A lifting cylinder's tube, 47.6 mm outside and 38.1 mm bore, needs an upper end into which its rod guide can be screwed. Measured upward from the tube's end, the guide's M45 × 1.5 thread runs from 8 to 34 mm, and the underside of its 60 mm flange lands at 38 mm. A fixed plate steadies the cylinder sideways between 11 and 20.5 mm, through a hole of 60.6 mm. At full stroke the piston stops against the guide and pulls it upward with up to 9.1 kN. Yearly need: 400.

The thread can't be cut in the tube: an M45 thread in a 47.6 mm tube would leave 1.3 mm of wall. A separate collar of S355, turned from bar and welded on, gives it room.

Its outside is 60 mm, which runs in the steadying hole with 0.3 mm all round and matches the guide's flange. A socket 12 mm deep and 0.2 mm wider than the tube locates it, and the tube's end stops against the step where the thread begins. Above that come 35 mm of thread, so all 26 mm of the guide's thread engage, and a 46 mm relief 3 mm long, so that the flange seats squarely.

The thinnest wall, round the socket, has about 1,030 mm² and carries 9.1 kN at 9 MPa. Socket and thread are cut in one chucking, because the guide has to line up with the tube's bore.

CAD program (OpenSCAD, mm):

```openscad
// Neck. z = 0 is its lower end, 12 mm below the tube's end.

$fn = 96;

IN = 25.4;
BARREL_D = 1.875 * IN;
CHAMFER = 1.3;
BORE_CHAMFER = 0.5;

// [diameter, height], the bore's steps from the lower end up
NECK = [60, 50];
NECK_BORE = [[BARREL_D + 0.2, 12], [45, 35], [46, 3]];

module neck() {
    r = NECK[0] / 2;
    h = NECK[1];
    bore_r = [for (step = NECK_BORE) step[0] / 2];
    z1 = NECK_BORE[0][1];
    z2 = z1 + NECK_BORE[1][1];

    rotate_extrude()
        polygon([
            // outside
            [r - CHAMFER, 0],
            [r, CHAMFER],
            [r, h - CHAMFER],
            [r - CHAMFER, h],
            // bore, from the top down
            [bore_r[2] + BORE_CHAMFER, h],
            [bore_r[2], h - BORE_CHAMFER],
            [bore_r[2], z2],
            [bore_r[1], z2],
            [bore_r[1], z1],
            [bore_r[0], z1],
            [bore_r[0], BORE_CHAMFER],
            [bore_r[0] + BORE_CHAMFER, 0]
        ]);
}

neck();
```
